- Job: holds a servo motor upright over a ball screw, in line with it, inside a steel tube of 140 mm bore.
- Datum: top face of the base plate, on the screw's axis; heights go up.
- Base plate: centring recess 60 H7, 3.5 mm deep; four M8 threads through its 25 mm on a 115 mm circle at 45°; two 14 mm cable holes on the same circle at 0° and 180°.
- Motor: pilot 95 mm, 3 mm long; flange 100 mm square and 14 mm thick, with four 9 mm holes on 115 mm in its corners, and its flats toward the cable holes; shaft 35 mm long from the flange's face.
- Coupling: 40 mm across, from 10 mm below to 40 mm above the datum. The bore of its upper hub starts at 22 mm, and the shaft must fill it without touching its floor.
- Two motor cables pass from below to above.
- Load: 11 N m peak torque and a 5.6 kg motor.
- Indoors, +5 to +40 °C; 30 a year.

Alignment decides this part, so it is turned from 6061-T6 aluminium with a centring face at each end. The 59.94 mm spigot and the 95.04 mm recess leave about 0.05 mm of offset, which the jaw coupling takes.

The height follows from the shaft: its end should stand at 23 mm, 1 mm clear of the hub's floor, and 23 + 35 = 58 mm.

At 134 mm outside it clears the tube by 3 mm all round. The bore is 84 mm above an 8 mm floor, whose 46 mm eye clears the coupling by 3 mm. The 25 mm wall has room for four 9 mm screw holes and two 14 mm cable holes, all drilled right through. One set of M8 x 90 screws therefore holds motor and lantern together: 90 - 14 - 58 leaves 18 mm in the base plate's threads. The torque is small for four such screws. The part is anodised, with its fits masked.

CAD program (FreeCAD, mm):

```python
"""Motor lantern. Stands in the column, and holds the motor in line with the ball screw."""

import math
import FreeCAD as App
import Part
from FreeCAD import Vector

CLEAR = {4: 4.5, 5: 5.5, 6: 6.6, 8: 9, 10: 11, 12: 13.5, 16: 17.5}
COUPLING_D = 40
LANTERN_D, LANTERN_BORE, LANTERN_H, LANTERN_FLOOR, LANTERN_SPIGOT, LANTERN_SPIGOT_H = 134, 84, 58, 8, 60, 3
MOTOR_PILOT = 95
MOTOR_PCD = 115
CABLE_WAY_D = 14
CABLE_WAY_X = MOTOR_PCD / 2
Z = Vector(0, 0, 1)


def ring_of(pcd, count, start=0):
    turns = [math.radians(start + 360 * k / count) for k in range(count)]
    return [(pcd / 2 * math.cos(a), pcd / 2 * math.sin(a)) for a in turns]


def turned(outline):
    """A body of revolution about Z from (radius, z) corners."""
    points = [Vector(r, 0, z) for r, z in outline]
    profile = Part.Face(Part.makePolygon(points + points[:1]))
    return profile.revolve(Vector(0, 0, 0), Z, 360)


MOTOR_SCREWS = ring_of(MOTOR_PCD, 4, 45)
CABLE_WAYS = [(s * CABLE_WAY_X, 0) for s in (-1, 1)]


def lantern_outline():
    """Z = 0 lies on the base plate. The spigot centres it on the bearings' axis, and the recess takes the motor's pilot."""
    r, bore, eye, spigot, pilot, top = LANTERN_D / 2, LANTERN_BORE / 2, COUPLING_D / 2 + 3, LANTERN_SPIGOT / 2 - 0.03, MOTOR_PILOT / 2 + 0.02, LANTERN_H
    return [(eye, -LANTERN_SPIGOT_H), (spigot - 0.5, -LANTERN_SPIGOT_H), (spigot, 0.5 - LANTERN_SPIGOT_H), (spigot, 0), (r - 1, 0), (r, 1), (r, top - 1), (r - 1, top),
            (pilot + 0.5, top), (pilot, top - 0.5), (pilot, top - 4), (bore, top - 4), (bore, LANTERN_FLOOR), (eye, LANTERN_FLOOR)]


def lantern_holes():
    return [Part.makeCylinder(d / 2, LANTERN_H, Vector(*p, 0)) for d, pattern in ((CLEAR[8], MOTOR_SCREWS), (CABLE_WAY_D, CABLE_WAYS)) for p in pattern]


lantern = turned(lantern_outline()).cut(lantern_holes())

result = lantern
Part.show(result)
```
